- Spacer on a cross bar inside a robot's track loop. It keeps the plastic rails that back the track at their places.
- The bar is 12 mm in diameter. Along it, from the inner frame's face, three 10 mm rails stand at 0 to 10, 47 to 57 and 94 to 104 mm. One sleeve fills each gap.
- Two rows of guide tabs run with the track beside the middle rail, at 35.5 to 39.5 and 68.5 to 72.5 mm. The rail must never drift into them.
- The tabs' tips pass 14.4 mm below the bar's axis, where the track already climbs toward its sprocket.
- It is slid on by hand during assembly. Only light side loads, in dust and grit.
- Sixteen a year.

Without a spacer the middle rail could slide 7.5 mm one way and meet the moving tabs. The sleeve's length is what matters, so I face it to 36.9 mm for the 37 mm gap. With one on each side, the rail floats 0.2 mm in all and the outer rails are never forced apart.

I drill it from 15 mm 6061 bar, so the outside needs no turning. The bore is 12.2 mm, which slides over the bar by hand. That leaves a 1.4 mm wall, enough of a shoulder for a rail that only leans on it. Its underside is 7.5 mm below the bar's axis, so the tabs pass 6.9 mm beneath.

The part in CadQuery (millimetres):

```python
"""Rail sleeve."""

import cadquery as cq

SLAB = 10
FRAME_W = 41
SIDE_W = 145
BAR_D = 12
RAIL_GAP, RAIL_SLEEVE_D = (SIDE_W - FRAME_W - 3 * SLAB) / 2, 15  # sleeves keep the three belly rails apart

bore = BAR_D + 0.2
outside = RAIL_SLEEVE_D
length = RAIL_GAP - 0.1

result = cq.Workplane("XY").circle(outside / 2).circle(bore / 2).extrude(length)
```
